Job: connect a robot's water pipe to its main shut-off valve, and stand the pipe on its foot.

All sizes are from the pipe's axis. The valve is a DN80 wafer type, clamped by four M16 bolts on a 152.4 mm circle, at 45° to the vertical. Its body is 127 mm across and its rubber seat seals on your face. As it opens, its disc swings 16 mm past that face, and is 63 mm across there. On the other side a stainless pipe, 76.2 mm outside and 70.2 mm inside, ends square against you. The foot is a flat stainless plate whose top lies 70.9 mm below the axis; its hold-down nuts begin 80 mm to either side.

Water at 10 bar tries to part valve and pipe with 5 kN. The bolts' 24 mm hexagon heads bear on the pipe's side. Outdoors, wet, sometimes with foam in the water. Quantity: 60 a year.

A standard round flange for these bolts is 190 mm across and would reach 24 mm below the top of the foot. I make one plate clamp the valve and carry the pipe: 156 mm wide, with a straight lower edge 70.9 mm below the axis that stands on the foot and is welded to it. The upper corners are rounded to 20 mm. Its sides are 78 mm out, 2 mm clear of the hold-down nuts.

It is laser-cut from 15.88 mm stainless 304, which matches pipe and foot for welding. The 5 kN act about 38 mm inside the bolt circle, round a 239 mm weld line. That bends the plate with 190 000 / (239 x 15.88² / 6) = 19 MPa, so it stays flat under the valve's seat.

The 70 mm bore continues the pipe's, with no pocket at the joint, and clears the valve's disc by 3.5 mm all round. Four 17.5 mm holes take the M16 bolts, and the lowest keep 8 mm of metal below them.

CAD program (CadQuery, mm):

```python
"""Pipe flange."""

import cadquery as cq

BELLY_T = 3.42
RIM_T = 6.35
FLANGE_T = 15.88
CLEAR = {3: 3.4, 4: 4.5, 5: 5.5, 6: 6.6, 8: 9, 10: 11, 12: 13.5, 16: 17.5}
SQUEEZED = 2
HULL_TOP = 234
RIM_TOP = HULL_TOP + RIM_T
HULL_LID_Z = RIM_TOP + SQUEEZED
HULL_LID_TOP = HULL_LID_Z + BELLY_T
PIPE_Z = 323
VALVE_CIRCLE = 152.4

PIPE_SOLE = HULL_LID_TOP + RIM_T


def make_pipe_flange():
    sole = PIPE_SOLE - PIPE_Z
    return (
        cq.Workplane("XY", origin=(0, 0, sole))
        .box(FLANGE_T, 2 * 78, 78 - sole, centered=(False, True, False))
        .edges("|X and >Z")
        .fillet(20)
        .edges("|X and <Z")
        .fillet(3)
        .faces(">X")
        .workplane(origin=(0, 0, 0))
        .hole(70)
        .faces(">X")
        .workplane(origin=(0, 0, 0))
        .polarArray(VALVE_CIRCLE / 2, 45, 360, 4)
        .hole(CLEAR[16])
    )


result = make_pipe_flange()
```
